We need a rear cover that keeps water off a servo motor's encoder and carries its connector. Measure from the housing's rear face and the shaft's axis, y toward the connector, x to the right seen from behind.

A deck 49.7 across and 1.6 high enters the cover. A 1 mm O-ring lies in the housing's face at radius 26.1. There are M2.5 threads at (-17, 27) and its quarter turns. Inside are a board 47 across, up to 15.3 from the face, and wiring up to 20.6. The connector's flange, 22.4 x 17.4, sits on a flat at y = 28.5, centred at x = 10.2 and 12.4 from the face, turned 10 degrees clockwise from above. Two M2 screws 15.3 apart hold it on a 20.2 x 15.2 gasket, and its wires pass inside.

A key, 5 across, must reach the mounting bolts from behind, at (24.7, 24.7) and its quarter turns. Stay within 30 of the axis sideways. Hosed down, 40 °C air; 120,000 a year.

The shape is a cup with a platform on one side, which suits moulding. PBT with 30% glass, flame-retardant grade, keeps the sealing rim stiff.

The barrel is 54.4 across with a 2.2 wall, so its rim runs from radius 25.0 to 27.2 and its middle lies on the O-ring at 26.1. Four ears, 3.2 thick, take the screws and stay clear of the key's path.

The connector's platform is formed by one slide, along with a well for the wires. Two M2 metal inserts take the connector's screws. The inside is flat at 24.3 under the platform, which leaves 4.2 of plastic, so the 3.35 deep holes there stay blind and cannot leak. Further out there is more depth, and the holes go to 7.2 to thin the platform. A pocket from the open side thins its outer corner. The inside is 21.8 deep, which clears the wiring by 1.2.

The model, in FreeCAD:

```python
"""Encoder cover."""

import math
import FreeCAD as App
import Part
from FreeCAD import Vector

SIZE = 60
LUG_R = 1
LUG_NEAR, LUG_FAR = 17, 27
QUARTERS = (0, 90, 180, 270)
DRAFT = 1
HOUSING_END = 100.8
COVER_END = 124.8
COVER_L = COVER_END - HOUSING_END
COVER_D, COVER_WALL, COVER_EDGE = 54.4, 2.2, 1.2
EAR_T, EAR_W, EAR_X, EAR_TOP = 3.2, 6, -16.5, 29.5
PAD_FROM, PAD_TO, PAD_L, PAD_FOOT, PAD_CORNER = -5, 21.8, 22.6, 14, 2
WELL, INSERT_D, INSERT_L, INSERT_HOLES = (9.6, 12.6, 1.5), 3, 3, (7.2, 3.35)
COVER_FLAT, COVER_FLAT_Z = 24.3, 2.5  # keeps the inserts' holes blind
PAD_POCKET, PAD_POCKET_DEPTH = ((10, 26.6), (19.8, 19.3), (19.8, 26.6)), 4
ENCODER_AT = (10.2, 28.5, 113.2, -10)
ENCODER_SCREWS = (15.3, 10.2)
ENCODER_BASE_SCREWS = ((-ENCODER_SCREWS[0] / 2, 0), (ENCODER_SCREWS[0] / 2, 0))
CLEARANCE = {2: 2.2, 2.5: 2.8, 3: 3.4}
Z = Vector(0, 0, 1)


def polar(r, angle):
    return r * math.cos(math.radians(angle)), r * math.sin(math.radians(angle))


def turned_by(point, angle):
    c, s = polar(1, angle)
    return point[0] * c - point[1] * s, point[0] * s + point[1] * c


def lean(height, angle):
    return height * math.tan(math.radians(angle))


def corners(width, length):
    return [(sx * width / 2, sy * length / 2) for sy in (1, -1) for sx in (-1, 1)]


def rectangle(x1, y1, x2, y2, z=0):
    return [Vector(x1, y1, z), Vector(x2, y1, z), Vector(x2, y2, z), Vector(x1, y2, z)]


def rounded_prism(points, radius, height):
    """A drafted prism on a counterclockwise polygon with rounded corners; it narrows away from z = 0."""
    sections = []
    for z, r in ((0, radius), (height, radius - lean(abs(height), DRAFT))):
        arcs = []
        for i, point in enumerate(points):
            a = (point - points[i - 1]).normalize()
            b = (points[(i + 1) % len(points)] - point).normalize()
            # outward normals of the two sides that meet here
            n1, n2 = Vector(a.y, -a.x, 0), Vector(b.y, -b.x, 0)
            centre = point - (n1 + n2) * (radius / (1 + n1.dot(n2))) + Vector(0, 0, z)
            middle = (n1 + n2).normalize()
            arcs.append((centre + n1 * r, centre + middle * r, centre + n2 * r))
        edges = []
        for i, arc in enumerate(arcs):
            edges.append(Part.Arc(*arc).toShape())
            edges.append(Part.LineSegment(arc[2], arcs[(i + 1) % len(arcs)][0]).toShape())
        sections.append(Part.Wire(edges))
    return Part.makeLoft(sections, True, True)


def round_top(shape, height, radius):
    return shape.makeFillet(radius, [e for e in shape.Edges if e.CenterOfMass.z > height - 0.01])


def plug_seat(at, start=0.0):
    """A plug's frame on a piece that begins at station start: z points away from the motor, and the cable leaves toward -y."""
    x, height, station, turn = at
    frame = App.Rotation(Vector(-1, 0, 0), Vector(0, 0, 1), Vector(0, 1, 0), "ZXY")
    return App.Placement(Vector(x, height, station - start), frame * App.Rotation(Z, turn))


COVER_SCREWS = [turned_by((-LUG_NEAR, LUG_FAR), a) for a in QUARTERS]


def cover_barrel():
    return Part.makeCone(COVER_D / 2, COVER_D / 2 - lean(COVER_L, DRAFT), COVER_L)


def cover_room():
    inside, depth = COVER_D / 2 - COVER_WALL, COVER_L - COVER_WALL
    room = round_top(Part.makeCone(inside, inside - lean(depth, DRAFT), depth), depth, 0.6)
    profile = [
        (COVER_FLAT, COVER_FLAT_Z),
        (SIZE, COVER_FLAT_Z),
        (SIZE, COVER_L),
        (COVER_FLAT - lean(COVER_L - COVER_FLAT_Z, DRAFT), COVER_L),
    ]
    points = [Vector(-SIZE / 2, y, z) for y, z in profile]
    flat = Part.Face(Part.makePolygon(points + points[:1])).extrude(Vector(SIZE, 0, 0))
    return room.cut(flat)


def cover_well():
    """What the slide forms below the pad: the well for the leads, two seats for inserts, and four holes that thin the pad."""
    seat = plug_seat(ENCODER_AT, HOUSING_END)
    width, length, radius = WELL
    well = rounded_prism(rectangle(-width / 2, -length / 2, width / 2, length / 2), radius, -15)
    holes = []
    for (x, y), depth in zip([*ENCODER_BASE_SCREWS, *corners(*ENCODER_SCREWS)], 3 * INSERT_HOLES):
        top = INSERT_D / 2 - 0.1
        holes.append(Part.makeCone(top - lean(depth, DRAFT), top, depth, Vector(x, y, -depth)))
    for x, y in ENCODER_BASE_SCREWS:
        holes.append(Part.makeCylinder(INSERT_D / 2, INSERT_L, Vector(x, y, -INSERT_L)))
    return well.multiFuse(holes).removeSplitter().transformed(seat.toMatrix())


def pad_corner():
    """What the slide rounds off the pad's front corner, down to the cover's barrel."""
    x, y = PAD_FROM + PAD_CORNER, ENCODER_AT[1] - 4
    corner = Part.makeBox(PAD_CORNER + 1, 4, PAD_CORNER, Vector(x - PAD_CORNER - 1, y, 0))
    corner = corner.cut(Part.makeCylinder(PAD_CORNER - 0.1, 6, Vector(x, y - 1, PAD_CORNER), Vector(0, 1, 0)))
    return corner.cut(cover_barrel())


cover = round_top(cover_barrel(), COVER_L, COVER_EDGE)

inset = lean(PAD_L, DRAFT)
foot = rectangle(PAD_FROM, PAD_FOOT, PAD_TO, SIZE / 2)
head = rectangle(PAD_FROM + inset, PAD_FOOT + inset, PAD_TO - inset, SIZE / 2 - inset, PAD_L)
pad = Part.makeLoft([Part.makePolygon(p + p[:1]) for p in (foot, head)], True, True)
cover = cover.fuse(pad).removeSplitter()

above_seat = Part.makeBox(SIZE, SIZE, 4, Vector(-SIZE / 2, -SIZE / 2, 0))
cover = cover.cut(above_seat.transformed(plug_seat(ENCODER_AT, HOUSING_END).toMatrix()))

ear = rounded_prism(rectangle(EAR_X - EAR_W / 2, EAR_TOP - 13, EAR_X + EAR_W / 2, EAR_TOP), LUG_R, EAR_T)
cover = cover.multiFuse([ear.rotated(Vector(0, 0, 0), Z, a) for a in QUARTERS]).removeSplitter()

pocket = rounded_prism([Vector(x, y, 0) for x, y in PAD_POCKET], 0.8, PAD_POCKET_DEPTH)
for tool in (pocket, cover_room(), cover_well(), pad_corner()):
    cover = cover.cut(tool)
for x, y in COVER_SCREWS:
    cover = cover.cut(Part.makeCylinder(CLEARANCE[2.5] / 2, EAR_T, Vector(x, y, 0)))

result = cover.removeSplitter()
Part.show(result)
```
